A clamp for live wires has to reach the right tightness with an ordinary 1/2 in six-point socket (12.7 mm across flats) and no torque tool. Design the driving head that sees to it: it gives way at 9 N m, within 10%, in dry or wet weather. After that, the same socket must still be able to unscrew the bolt, yet it must not reach that second grip during tightening.

The head sits on a steel bolt. From the washer up, the bolt has a round shoulder 12 mm in diameter and 1.6 high, then a hexagon 13 across flats and 4.8 high. The washer is 21.5 mm across and must stay free to turn. The fitter should touch no steel from above. Keep within 30 mm of height. 200,000 a year.

The breaking torque must not follow the weather, so the material is glass-filled PBT, which takes up almost no water. It is moulded over the bolt: a 22 mm collar encloses the steel hexagon and closes under it, staying at least 0.1 mm clear of the washer.

Two hexes of 12.7 mm stand above the collar, with a neck between them. The neck is 10.0 mm outside and 7.5 mm inside, 134 mm³ in torsion. At 9 N m that gives 67 MPa, about this plastic's shear strength. The bore comes from a core pin, so the torque can be corrected after trial shots by changing the pin alone.

A flange of 15 mm diameter and 0.9 mm thickness sits just above the neck. It is wider than the hex's 14.7 mm corners, so the socket stops there. When the neck breaks, flange and upper hex come away, and the lower hex is free for removal. The mould parts through the hex corners.

The model, in FreeCAD:

```python
"""Shear head."""

import math
import FreeCAD as App
import Part
from FreeCAD import Vector

GUIDE_DRAFT = 0.6
THREAD_D = 8.0
BOLT_L = 58.0
POINT = 0.6
BOLT_AF, BOLT_HEAD_H, SHOULDER_D, SHOULDER_H, SHANK_R = 13.0, 4.8, 12.0, 1.6, 0.2
DRIVE_AF = 12.7  # takes a 1/2 in six-point socket
COLLAR_D, COLLAR_GAP, COLLAR_TOP, COLLAR_EDGE_R = 22.0, 0.1, 8.6, 0.5
NECK_Z, NECK_H, NECK_D = 14.3, 1.0, 10.0
HEAD_BORE = 7.5  # leaves a neck that shears at about 9 N m; the pin is sized by trial shots
HEAD_H, HEAD_CONE = 24.1, 4.0
STOP_D, STOP_T = 15.0, 0.9  # a thinner flange would not fill
PAD_D, PAD_H = 4.6, 0.5


def lean(height, angle):
    return height * math.tan(math.radians(angle))


def hex_prism(across_flats, bottom, top, turn=0):
    r = across_flats / 2 / math.cos(math.radians(30))
    angles = [math.radians(turn + 60 * i) for i in range(6)]
    points = [Vector(r * math.cos(a), r * math.sin(a), bottom) for a in angles]
    return Part.Face(Part.makePolygon(points + points[:1])).extrude(Vector(0, 0, top - bottom))


def turned(*profile):
    """Revolve a closed (radius, z) profile about Z."""
    points = [Vector(r, 0, z) for r, z in profile]
    face = Part.Face(Part.makePolygon(points + points[:1]))
    return face.revolve(Vector(0, 0, 0), Vector(0, 0, 1), 360)


def make_bolt():
    """The shoulder bears on the washer, and lets the shear head close under the hexagon."""
    shank = Part.makeCylinder(THREAD_D / 2, BOLT_L, Vector(0, 0, -BOLT_L))
    shank = shank.makeChamfer(POINT, [e for e in shank.Edges if abs(e.CenterOfMass.z + BOLT_L) < 1e-4])
    bolt = shank.fuse(Part.makeCylinder(SHOULDER_D / 2, SHOULDER_H)).removeSplitter()
    root = [e for e in bolt.Edges
            if isinstance(e.Curve, Part.Circle) and abs(e.CenterOfMass.z) < 1e-4
            and abs(e.Curve.Radius - THREAD_D / 2) < 1e-4]
    bolt = bolt.makeFillet(SHANK_R, root)
    return bolt.fuse(hex_prism(BOLT_AF, SHOULDER_H, SHOULDER_H + BOLT_HEAD_H)).removeSplitter()


collar, neck, stop, flat = COLLAR_D / 2, NECK_D / 2, STOP_D / 2, DRIVE_AF / 2
stop_z, flank = NECK_Z + NECK_H, lean(stop - neck, HEAD_CONE)

# Drive hex over the neck, removal hex under it
removal_hex = hex_prism(DRIVE_AF, COLLAR_TOP, NECK_Z, 30)
drive_hex = hex_prism(DRIVE_AF, stop_z + STOP_T / 2, HEAD_H, 30)
drive_hex = drive_hex.cut(turned(
    (flat - 0.2, HEAD_H), (collar, HEAD_H - lean(collar - flat, 25)), (collar, HEAD_H)))
removal_hex = removal_hex.cut(turned(
    (neck, NECK_Z), (collar, NECK_Z - lean(collar - neck, HEAD_CONE)), (collar, NECK_Z)))

# Collar, neck, and the flange that keeps the socket off the lower hex
crown = COLLAR_TOP + lean(collar - neck, HEAD_CONE)
rings = turned(
    (0, COLLAR_GAP), (neck, COLLAR_GAP), (collar, COLLAR_GAP + crown - COLLAR_TOP), (collar, COLLAR_TOP),
    (neck, crown), (neck, stop_z), (stop, stop_z + flank), (stop, stop_z + STOP_T),
    (neck, stop_z + STOP_T + flank), (0, stop_z + STOP_T + flank))
rims = [e for e in rings.Edges if isinstance(e.Curve, Part.Circle) and abs(e.Curve.Radius - collar) < 1e-4]
rings = rings.makeFillet(COLLAR_EDGE_R, rims)

pad = Part.makeCone(PAD_D / 2, PAD_D / 2 + lean(2 * PAD_H, 10), 2 * PAD_H,
                    Vector(collar + PAD_H, 0, (COLLAR_GAP + COLLAR_TOP) / 2), Vector(-1, 0, 0))
head = rings.multiFuse([removal_hex, drive_hex, pad]).removeSplitter()

bore_r = HEAD_BORE / 2 - lean(NECK_Z - COLLAR_TOP, GUIDE_DRAFT)
bore = Part.makeCone(bore_r, bore_r + lean(HEAD_H, GUIDE_DRAFT), HEAD_H, Vector(0, 0, COLLAR_TOP))
head = head.cut(bore).cut(make_bolt()).removeSplitter()

result = head
Part.show(result)
```
